Link two drives at a robot's shoulder: the first swings the arm forward, the second lifts it sideways. Their axes, y and x, cross at the datum. The torso lies toward −y. One design should serve both shoulders, turned round.

First drive: output face at y = −75, with a 12 mm pilot, six M4 threads on a 36 mm circle and a 4 mm dowel at 18 mm radius, on the −x side and midway between two of the threads. The way to it leads through an 86 mm hole in the torso's panel, whose outer face is at y = −50.

Second drive: a drum 72 mm across, from x = −45 to its front face at x = 30, with a 50 mm pilot and six M4 threads on a 62 mm circle. The arm's yoke turns from x = 39 forward, and elsewhere stays outside a 54 mm radius about x. From the hanging arm, it turns 22° toward the torso and 140° outward.

Either drive gives 65 N m at its peak. Use is outdoors in dry weather. Make 200 a year.

The second drum lies across the first drive's axis, so the bracket must reach round its front end. It is an angle, milled from a block of 7075-T6.

A hub of 26 mm radius starts at the first drive. An arm beside it reaches forward to the plate; its corners sweep a 41 mm radius and clear the panel's hole by just under 2 mm. The hub ends at y = −41, which leaves 5 mm to the drum for the heads of the M4 screws. The screws run through all 34 mm of the hub and must go in before the second drive.

From the hub an 8 mm plate rises in front of the drum, from x = 30 to 38, and leaves 1 mm to the yoke. It holds the pilot and six sunk M4 screws. The plate is narrowest where it leaves the hub, 32 × 8 mm without the corner's radius. There 65 N m of twist gives 65,000 / (0.28 × 32 × 8²) = 113 MPa in shear, which this alloy carries. But the inside corner between hub and plate lies at this very section, and if it were sharp, the swinging arm could start a crack there. So it has a 3 mm radius, which still leaves 2 mm to the drum.

CAD program (CadQuery, mm):

```python
"""Shoulder bracket."""

import math
import cadquery as cq

SHOULDER_Y = 188  # from the waist centre
SHOULDER_DRIVE_Y, SHOULDER_HUB_Y, ROLL_DRIVE_X = 104, 147, 30

# The small drive
PLATE = 8  # thickness of the link that it is bolted to
FACE_Z = PLATE + 1
PILOT, MOUNT_CIRCLE, MOUNT_SCREW = 50, 62, 4
OUT_PILOT, OUT_CIRCLE, OUT_SCREW = 12, 36, 4
DOWEL = 4

LEAD_IN = 0.5
PRESS = 0.02
CLEARANCE = {4: 4.5}
COUNTERBORE = {4: 8}


def polar(radius, degrees):
    return radius * math.cos(math.radians(degrees)), radius * math.sin(math.radians(degrees))


def tangent(radius, u, v, side):
    """Where a line from (u, v) touches a circle round the origin; side 1 is anticlockwise of the point, -1 clockwise."""
    angle = math.atan2(v, u) + side * math.acos(radius / math.hypot(u, v))
    return polar(radius, math.degrees(angle))


root, end, front = SHOULDER_DRIVE_Y + FACE_Z - SHOULDER_Y, SHOULDER_HUB_Y - SHOULDER_Y, ROLL_DRIVE_X + PLATE

# Arm from the pitch drive's output
u, v = tangent(26, ROLL_DRIVE_X, 16, 1)
arm = (
    cq.Workplane("XZ", origin=(0, end + 4, 0))
    .moveTo(ROLL_DRIVE_X, -16)
    .lineTo(front, -16)
    .lineTo(front, 16)
    .lineTo(ROLL_DRIVE_X, 16)
    .lineTo(u, v)
    .threePointArc((-26, 0), (u, -v))
    .close()
    .extrude(end + 4 - root)
)

# room for the drum; the radius guards the inside corner against cracks
room = (
    cq.Workplane("XY")
    .box(100, 100, 100, centered=(False, False, True))
    .translate((ROLL_DRIVE_X - 100, end, 0))
    .edges("|Z and >X and <Y")
    .fillet(3)
)
arm = arm.cut(room)

# Pilot bore, screw holes and dowel hole for the pitch drive's output flange
arm = (
    arm.faces("<Y")
    .workplane(origin=(0, 0, 0))
    .hole(OUT_PILOT)
    .faces("<Y")
    .edges(cq.selectors.RadiusNthSelector(0))
    .chamfer(LEAD_IN)
    .faces("<Y")
    .workplane(origin=(0, 0, 0))
    .polarArray(OUT_CIRCLE / 2, 30, 360, 6)
    .hole(CLEARANCE[OUT_SCREW])
    .faces("<Y")
    .workplane(origin=(0, 0, 0))
    .pushPoints([(-OUT_CIRCLE / 2, 0)])
    .hole(DOWEL + PRESS, 6)
)

# Plate for the roll drive
u, v = tangent(37, end, 16, -1)
plate = (
    cq.Workplane("YZ", origin=(ROLL_DRIVE_X, 0, 0))
    .moveTo(end, 16)
    .lineTo(end, -16)
    .lineTo(u, -v)
    .threePointArc((37, 0), (u, v))
    .close()
    .extrude(PLATE)
)

# Pilot bore and sunk screws for the roll drive's housing
plate = (
    plate.faces(">X")
    .workplane(origin=(0, 0, 0))
    .hole(PILOT)
    .faces("<X")
    .edges(cq.selectors.RadiusNthSelector(0))
    .chamfer(LEAD_IN)
    .faces(">X")
    .workplane(origin=(0, 0, 0))
    .polarArray(MOUNT_CIRCLE / 2, 0, 360, 6)
    .cboreHole(CLEARANCE[MOUNT_SCREW], COUNTERBORE[MOUNT_SCREW], MOUNT_SCREW + 0.2)
)

result = arm.union(plate)
```
